This is the red emergency stop on top of a robotic mower: a palm pushes it down, and a sensor under the sealed floor sees its 6 × 3 mm magnet move. Measured back from the hinge axis and up from the pocket's floor, the axis lies 4.7 mm up in two open saddles with 3.5 mm slots, 16.6 to 20 mm each side of the middle; the cap shows through a six-sided window, about 31 mm wide at 9 mm back, 71 at 45 and 45 at 71, in a roof whose underside is 6.5 mm up; a removable key 20 mm wide stands from 9 to 23 mm back; a spring 13 mm across, with 0.9 mm wire, stands at 45 mm and pushes with 4 to 6 N; and the magnet belongs at 62 mm, about 5 mm up. It lives outdoors, its rear edge should move about 4 mm, and we need 60,000 a year.

A hinged cap answers a push anywhere behind its axis, so I mould the cap and its pivots in one piece of red polycarbonate. The 3.2 mm pivots stand on two arms ahead of the body. The mould parts through their axis, so they need no slides.

A flange 2 mm wide and 2 mm thick runs round the rear half. At rest it lies under the roof and holds the cap in. Pressed, its rear edge lands on the pocket's floor after 4.5 mm, at 3.5°. That edge is 73 mm behind the axis, so of a blow on the middle of the cap, 40 mm back, the floor takes 40/73, or 55%, and the pivots take the other 45%. At 200 N that is 45 N on each pivot, 2.1 mm out from its arm, or 30 MPa in bending; at 400 N it is 59 MPa, about where polycarbonate yields. The floor therefore does not spare the pivots a heavy blow, and the first mouldings must be struck that hard to try pivots and arms. The magnet moves 62 × tan 3.5° = 3.8 mm.

The shell is about 2 mm thick, with its top edge bevelled for the palm. A cross of two ribs centres the spring from inside its coil, and a 9.5 mm boss holds the magnet. The notch in the front edge is 20.8 mm wide, leaving 0.4 mm each side of the key.

CAD program (FreeCAD, mm):

```python
"""Stop cap. It swings on two pivots ahead of it; the flange round its rear half stops it both ways.
y points to the rear and z up; the hinge axis lies at y = 59, z = 244.2, and the pocket's floor at z = 239.5."""

import math
import FreeCAD as App
import Part
from FreeCAD import Vector

DRAFT = 1
STOP_CAP = [(15, 68, 3), (35, 104, 5), (22, 130, 5)]
STOP_Y = 104
STOP_TOP = 258
KEY_HALF = 10
KEY_END = 82
STOP_LOW, STOP_CEILING, STOP_HINGE, STOP_PIVOT_D, STOP_MAGNET_Y = 244, 246, (59, 244.2), 3.2, 121


def tan(degrees):
    return math.tan(math.radians(degrees))


def whole(half):
    """The outline of which this is the +x side."""
    return [*half, *[(-x, y, r) for x, y, r in reversed(half)]]


def oblong(w, l, r=0, at=(0, 0)):
    return [(at[0] + i * w / 2, at[1] + j * l / 2, r) for i, j in ((1, -1), (1, 1), (-1, 1), (-1, -1))]


def corners(outline):
    """Each corner with the directions into it and out of it."""
    spots = [Vector(x, y, 0) for x, y, r in outline]
    for k, p in enumerate(outline):
        yield spots[k], p[2], (spots[k] - spots[k - 1]).normalize(), (spots[(k + 1) % len(spots)] - spots[k]).normalize()


def inset(outline, by):
    """The outline moved inward, with its radii."""
    moved = []
    for p, r, a, b in corners(outline):
        q = p + Vector(-a.y - b.y, a.x + b.x, 0) * (by / (1 + a.dot(b)))
        moved.append((q.x, q.y, r and max(r - by * math.copysign(1, a.cross(b).z), 0.5)))
    return moved


def loop(outline, height=0):
    """The outline as a wire, at a height."""
    lift = Vector(0, 0, height)
    ends, arcs, edges = [], [], []
    for p, r, a, b in corners(outline):
        p = p + lift
        half = math.acos(max(-1, min(1, a.dot(b)))) / 2
        start, end = p - a * (r * math.tan(half)), p + b * (r * math.tan(half))
        ends.append((start, end))
        if r:
            middle = p + (b - a).normalize() * (r / math.cos(half) - r)
            arcs.append([Part.Arc(start, middle, end).toShape()])
        else:
            arcs.append([])
    for k, arc in enumerate(arcs):
        edges += [*arc, Part.LineSegment(ends[k][1], ends[(k + 1) % len(ends)][0]).toShape()]
    return Part.Wire(edges)


def slab(outline, *levels):
    """A solid through the outline at each level (inset, height)."""
    return Part.makeLoft([loop(inset(outline, by), height) for by, height in levels], True, True)


def prism(outline, z0, z1, draft=0, by=0):
    """The outline, inset at z0, extruded to z1; draft narrows it on the way."""
    if not draft:
        return Part.Face(loop(inset(outline, by), z0)).extrude(Vector(0, 0, z1 - z0))
    return slab(outline, (by, z0), (by + abs(z1 - z0) * tan(draft), z1))


def across(outline, x0, x1):
    """An outline in y and z, extruded along x."""
    turn = App.Placement(Vector(0, 0, 0), App.Rotation(Vector(1, 1, 1), 120))
    return prism(outline, x0, x1).transformed(turn.toMatrix())


def pin(d, z0, z1, at=(0, 0), draft=0):
    """A round boss or hole, d across at z0; draft narrows it toward z1."""
    base, length = Vector(at[0], at[1], z0), z1 - z0
    if draft:
        return Part.makeCone(d / 2, d / 2 - length * tan(draft), length, base)
    return Part.makeCylinder(d / 2, length, base)


def pin_x(d, x0, x1, at):
    return Part.makeCylinder(d / 2, x1 - x0, Vector(x0, at[0], at[1]), Vector(1, 0, 0))


def rib(a, b, z0, z1, thick=1.6, draft=0.6):
    """A rib from a to b that stands on z0; thick is taken at its tip."""
    way = Vector(b[0] - a[0], b[1] - a[1], 0)
    grow = abs(z1 - z0) * tan(draft)
    shape = slab(oblong(way.Length, thick), (-grow, z0), (0, z1))
    shape.rotate(Vector(0, 0, 0), Vector(0, 0, 1), math.degrees(math.atan2(way.y, way.x)))
    shape.translate(Vector((a[0] + b[0]) / 2, (a[1] + b[1]) / 2, 0))
    return shape


def notch(wall):
    return prism(oblong(2 * KEY_HALF + 0.8, 40, 1, (0, KEY_END - 19.6)), STOP_LOW - 4, 262, -DRAFT, -wall)


(y, z), inner = STOP_HINGE, STOP_TOP - 2
arm = [(y - 1.7, z - 1.7, 1), (y + 10, z - 2.7, 0), (y + 13, z - 0.2, 0), (y + 13, z + 1.65, 0), (y - 1.7, z + 1.65, 1)]

cap = slab(whole(STOP_CAP), (0, STOP_LOW), (0.2, STOP_TOP - 3.5), (3.5, STOP_TOP))
rear = Part.makeBox(100, 140 - STOP_Y, STOP_CEILING - STOP_LOW, Vector(-50, STOP_Y, STOP_LOW))
flange = prism(whole(STOP_CAP), STOP_LOW, STOP_CEILING, by=-2).common(rear)
cap = cap.fuse(flange).removeSplitter()
cap = cap.cut(notch(0))
cap = cap.multiFuse([
    across(arm, 11, 16.2),
    across(arm, -16.2, -11),
    pin_x(STOP_PIVOT_D, 16, 20, STOP_HINGE),
    pin_x(STOP_PIVOT_D, -20, -16, STOP_HINGE),
]).removeSplitter()
hollow = slab(whole(STOP_CAP), (1.95, STOP_LOW - 3.5), (2.2, STOP_TOP - 4.3), (4.4, inner))
cap = cap.cut(hollow.cut(notch(2)))

# seat of the spring
cap = cap.multiFuse([
    rib((-5.2, STOP_Y), (5.2, STOP_Y), inner + 1, inner - 4),
    rib((0, STOP_Y - 5.2), (0, STOP_Y + 5.2), inner + 1, inner - 4),
]).removeSplitter()

# seat of the magnet
cap = cap.fuse(pin(9.5, STOP_LOW + 0.2, inner + 1, (0, STOP_MAGNET_Y), -1)).removeSplitter()
cap = cap.cut(pin(6.05, STOP_LOW - 1, STOP_LOW + 3.2, (0, STOP_MAGNET_Y)))
cap = cap.cut(pin(4.5, STOP_LOW, inner, (0, STOP_MAGNET_Y), 1))

result = cap.removeSplitter()
Part.show(result)
```
